This spool holds 150 m of 0.25 mm line on a spinning reel, moves 15 mm to and fro, and slips on its drag at up to 40 N. Distances run forward from the shim that its hub rests on: a 6.45 mm journal from 0 to 5.9; drag washers 19.2 mm across from 6.2 to 11.0, one with ears 3 mm wide reaching 11.2 mm radius; a sprung 0.8 mm wire clip at 11.8; a knob whose 19.3 mm skirt reaches in to 13.8 and whose 25.4 mm disc comes to 23.1. Behind the shim, a click spring is screwed on at -1.0, 9 mm off the axis, and a line clip with two 1.4 mm pegs, 2.8 mm apart, at -3.0. A rotor cup, 38.4 mm across at most, starts between 2.8 and 17.8 mm behind the shim and must stay covered; rotor arms leave 46 mm. Yearly: 100,000, bright finish.

A bright, light, hollow shape at this volume is moulded ABS, chrome plated. Two split slides form the outside; the wire clip's groove is turned before plating.

Line sets the barrel. The arbor is about 13.3 mm in radius and 16.6 mm wide, 1.6 mm more than the stroke. Filled to 21 mm over the 15 mm stroke, it takes 12,400 mm³, or about 199 m laid side by side, which leaves room for loose winding. The lip is rounded so line slides off.

The skirt is 44.2 mm across, inside the arms, and at least 40 mm inside, over the cup. It ends 20.8 mm behind the shim, so 3 mm of cup stays covered at full forward stroke.

The front well is about 20 mm wide, with two slots for the ears, and steps out to 26 mm for the knob's disc. The hub is bored 6.6 mm. A boss carries the click spring, and a flat recess in the skirt has two holes for the clip's pegs.

CAD program (FreeCAD, mm):

```python
"""Spool.

It turns about the x axis, which runs rearward, toward the reel's tail; the crank is on the -y side.
The shim's face is at x = -48.1, and a place d forward of it is at x = -48.1 - d."""

import math

import FreeCAD as App
import Part
from FreeCAD import Vector

DRAFT = 1
SMALL_PILOT = 1.6
SHAFT_SHOULDER = -46.5
SPOOL_FRONT, LIP_X, SKIRT_FRONT, SKIRT_END, SPOOL_R, ARBOR_R = -72.9, -68, -48.9, -27.3, 22.1, 13.3
RIBS, RIB_PITCH, FIRST_RIB, BEADS = 12, 1.3, -65.3, (-32.3, -31, -29.7)
LINE_CLIP_X, LINE_CLIP_PEGS, LINE_CLIP_FLOOR, PEG_D, PEG_END = -45.1, (-1.4, 1.4), 21.4, 1.4, 19.85
WELL_R, WELL_FLOOR, KNOB_RECESS_R, KNOB_RECESS = 10, -54.3, 13, -69.6
CLICK_T = 0.8
SHIM_T = 0.8
FELT_T = 0.8
WASHER_T = 0.8
EAR_R = 11.2
EAR_W = 3
SPOOL_HUB = SHAFT_SHOULDER - CLICK_T - SHIM_T
SPOOL_BORE = 6.6
STACK = [WELL_FLOOR - k * (FELT_T + WASHER_T) for k in range(4)]
CLIP_X = STACK[3] - 0.8
GROOVE_R = 10.35
GROOVE_W = 1
CLICK_WIRE = 0.4
CLICK_SCREW_R = 9
CLICK_X = SHAFT_SHOULDER - CLICK_T / 2

X_AXIS = Vector(1, 0, 0)
Y_AXIS = Vector(0, 1, 0)


def outline(points):
    """A polygon; a third number rounds that corner."""
    places = [Vector(p[0], p[1], 0) for p in points]
    corners = []
    for k, p in enumerate(points):
        corner = places[k]
        if len(p) == 2:
            corners.append((corner,))
            continue
        r = p[2]
        back = (places[k - 1] - corner).normalize()
        ahead = (places[(k + 1) % len(places)] - corner).normalize()
        half = back.getAngle(ahead) / 2
        reach = r / math.tan(half)
        middle = corner + (back + ahead).normalize() * (r / math.sin(half) - r)
        corners.append((corner + back * reach, middle, corner + ahead * reach))

    edges = []
    for last, corner in zip(corners[-1:] + corners[:-1], corners):
        edges.append(Part.LineSegment(last[-1], corner[0]).toShape())
        if len(corner) == 3:
            edges.append(Part.Arc(*corner).toShape())
    return Part.Face(Part.Wire(edges))


def spin(profile):
    """Revolves a profile of (along, radius) points about the x axis."""
    face = outline(profile)
    # the axis points so that the face turns towards its own normal
    axis = Vector(face.normalAt(0, 0).z, 0, 0)
    return face.revolve(Vector(0, 0, 0), axis, 360)


def clip_shape(y, grow):
    """The D of the line clip, in x and z."""
    front, half = SKIRT_FRONT + 0.9 - 2 * grow, 3 + grow
    start, end = Vector(-44.8, y, -half + 0.3), Vector(-44.8, y, half - 0.3)
    arc = Part.Arc(start, Vector(-42 + grow, y, 0), end).toShape()
    sides = Part.makePolygon([end, Vector(front, y, half), Vector(front, y, -half), start])
    return Part.Face(Part.Wire([arc] + sides.Edges))


def make_spool():
    ribs = [p for k in range(RIBS) for p in ((FIRST_RIB + (k - 0.5) * RIB_PITCH, ARBOR_R - 0.6), (FIRST_RIB + k * RIB_PITCH, ARBOR_R + 0.15, 0.55))]
    beads = [p for x in BEADS for p in ((x - 0.5, SPOOL_R, 0.3), (x, SPOOL_R - 0.45), (x + 0.5, SPOOL_R, 0.3))]
    inner = SKIRT_FRONT + 2.1
    spool = spin([
        (WELL_FLOOR, SPOOL_BORE / 2), (KNOB_RECESS, SPOOL_BORE / 2), (KNOB_RECESS, KNOB_RECESS_R), (SPOOL_FRONT, KNOB_RECESS_R + 0.1),
        (SPOOL_FRONT, 15, 0.6), (-70.6, 17.2, 1), (LIP_X - 0.8, 17.7, 0.8), (LIP_X - 0.55, SPOOL_R - 0.1, 0.55), (LIP_X + 0.65, SPOOL_R - 0.1, 0.55), (-66.4, ARBOR_R + 0.2, 0.6),
        *ribs, (FIRST_RIB + (RIBS - 0.5) * RIB_PITCH, ARBOR_R - 0.6), (-49.8, ARBOR_R + 0.4, 0.6), (SKIRT_FRONT, SPOOL_R, 1.3), *beads, (SKIRT_END, SPOOL_R, 0.8),
        (SKIRT_END, 20.3), (inner, 20, 0.8), (inner - 0.6, 11.1, 0.6), (WELL_FLOOR + 2, 10.9, 0.6), (WELL_FLOOR + 2, 5.1, 0.6), (SPOOL_HUB, 4.9), (SPOOL_HUB, SPOOL_BORE / 2 + 0.07)])

    depth = WELL_FLOOR - KNOB_RECESS
    well = Part.makeCone(WELL_R + 0.05, WELL_R - 0.15, depth, Vector(KNOB_RECESS, 0, 0), X_AXIS)

    # slots for the eared washer, the wire clip's groove and the boss of the click spring
    w, h = (EAR_W + 0.6) / 2, EAR_R + 0.35
    narrowing = depth * math.tan(math.radians(0.6))
    slots = Part.makeWedge(
        -w, KNOB_RECESS, -h, -h + narrowing, -w + narrowing,
        w, WELL_FLOOR, h, h - narrowing, w - narrowing,
    )
    slots.rotate(Vector(0, 0, 0), Vector(0, 0, 1), -90)
    groove = Part.makeCylinder(GROOVE_R, GROOVE_W, Vector(CLIP_X - GROOVE_W / 2, 0, 0), X_AXIS)
    boss_h = CLICK_X - CLICK_WIRE / 2 - WELL_FLOOR - 1
    boss = Part.makeCone(
        4.4 / 2,
        4.4 / 2 - boss_h * math.tan(math.radians(DRAFT)),
        boss_h,
        Vector(WELL_FLOOR + 1, CLICK_SCREW_R, 0),
        X_AXIS,
    )
    pilot = Part.makeCylinder(SMALL_PILOT / 2, 6, Vector(CLICK_X - 6, CLICK_SCREW_R, 0), X_AXIS)
    spool = spool.cut(well).cut(slots).cut(groove).fuse(boss).cut(pilot)

    clip = clip_shape(-SPOOL_R - 1, 1).extrude(Vector(0, SPOOL_R + 1 - LINE_CLIP_FLOOR, 0))
    spool = spool.cut(clip)
    for z in LINE_CLIP_PEGS:
        peg_hole = Part.makeCylinder(
            (PEG_D + 0.1) / 2, SPOOL_R - PEG_END + 0.2, Vector(LINE_CLIP_X, -SPOOL_R, z), Y_AXIS
        )
        spool = spool.cut(peg_hole)
    return spool.removeSplitter()


result = make_spool()
Part.show(result)
```
